Inside each side of a robot's forearm a chain leaves the elbow beside a 4 mm line, a cable on one side and an air tube on the other. The line must never touch the chain. Datum: the elbow axis on the side plate's inner face; x toward the wrist, z away from the plate.
- Chain: centred at z 7.15, 7.9 wide, 6 high, running at y ±20.3 and round a wheel at the elbow. The wheel is 43.9 across its teeth and carries on past the chain, to a second chain that begins at z 16.2. That chain's case begins at z 13.85, reaches 34.2 mm from the axis all round the elbow, and turns against the plate as the elbow moves.
- M3 threads in the 6.35 mm plate: x 45 and 108, y 0.
- The plate's edges, where sheet covers lie: y ±36 at the elbow, ±33.5 at x 70.
- A cross piece stands at x 123. Past x 70 the line leaves the underside and crosses above the chain to a 14 mm hole in this piece, at y 0 and z 32.15.
- The line runs along the underside, which is +y on one side of the arm and -y on the other.
- 300 a year; indoors, light grease.

I box the chain in and carry the line on the outside of the box. Walls 1.5 mm thick stand at 25 mm, 1.7 mm outside the chain, and a 1.2 mm roof closes it at z 11.95, with 0.85 mm to spare. Its top, at z 13.15, passes 0.7 mm under the second chain's case. At the elbow a 46 mm hole lets the wheel through. The box ends open at x 120, just before the cross piece, so the line crosses over the roof and not over bare chain.

From x 10 to 70 each side is thickened to 32.5 mm, within the plate's edge, and has a 4 mm groove. Its mouth is 3.2 mm wide, so the line snaps in and stays while the elbow moves. Having a groove on both sides makes the part symmetrical: the same piece fits left and right, and the line takes whichever groove lies underneath.

Two 9 mm bosses stand between the chain's runs, with the screw heads sunk to a 3.3 mm floor. Thin walls, undercut grooves and 300 a year suit laser-sintered PA12, which needs no tool.

The model, in build123d:

```python
"""Cable guide. Stands on a forearm plate's inner face and shuts in that side's chain; the lead is held outside it, in the lower of its two grooves."""

from build123d import *

CLEAR = {2.5: 2.9, 3: 3.4, 4: 4.5, 5: 5.5, 8: 9}
SCREW_FOOT = 3.3
SCREW_BOSS_D = 9
LEAD_D = 4
GROOVE_MOUTH = 3.2
GROOVE_WALL = 2
PLATE_T = 6.35
FORE_OUT = 38.5
FORE_IN = FORE_OUT - PLATE_T
GUIDE_R, GUIDE_IN, GUIDE_END, GUIDE_GROOVE, GUIDE_LANE, GUIDE_SCREWS = (23, 25, 26.5), (19, 20.2), 120, (10, 70), 23.5, (45, 108)  # cases round the forearm's chains, which hold the leads
TOP, BOTTOM = (Align.CENTER, Align.CENTER, Align.MAX), (Align.CENTER, Align.CENTER, Align.MIN)


def on_top(spots, z):
    """Places on a face that looks up."""
    return [Location((x, y, z)) for x, y in spots]


def hole(d, depth):
    Cylinder(d / 2, depth, align=TOP, mode=Mode.SUBTRACT)


def screw_boss(depth):
    """In a printed piece, with the M3 head sunk in it."""
    Cylinder(SCREW_BOSS_D / 2, depth, align=TOP)
    hole(CLEAR[3], depth)
    hole(6, depth - SCREW_FOOT)


def round_ended(x, r, start):
    """A band along the link, from start to a round end about x."""
    with BuildSketch() as sketch:
        with Locations((x, 0)):
            Circle(r)
        with Locations(((x + start) / 2, 0)):
            Rectangle(abs(x - start), 2 * r)
    return sketch.sketch


GUIDE_HOLES = [(x, 0) for x in GUIDE_SCREWS]

(bore, inside, outside), (high, under), (start, end) = GUIDE_R, (FORE_IN - z for z in GUIDE_IN), GUIDE_GROOVE
grooves = [((start + end) / 2, side * (outside + LEAD_D / 2)) for side in (1, -1)]
with BuildPart() as guide:
    with BuildSketch():
        add(round_ended(0, outside, GUIDE_END))
        with Locations(((start + end) / 2, 0)):
            RectangleRounded(end - start, 2 * (outside + LEAD_D + GROOVE_WALL), 1)
    extrude(amount=high)
    extrude(round_ended(0, inside, GUIDE_END), under, dir=(0, 0, 1), mode=Mode.SUBTRACT)
    Cylinder(bore, high, align=BOTTOM, mode=Mode.SUBTRACT)
    with Locations(*on_top(grooves, FORE_IN - GUIDE_LANE)):
        Box(end - start, LEAD_D, LEAD_D, mode=Mode.SUBTRACT)
        Box(end - start, GROOVE_MOUTH, high, align=BOTTOM, mode=Mode.SUBTRACT)
    with Locations(*on_top(GUIDE_HOLES, high)):
        screw_boss(high)

result = guide.part
```
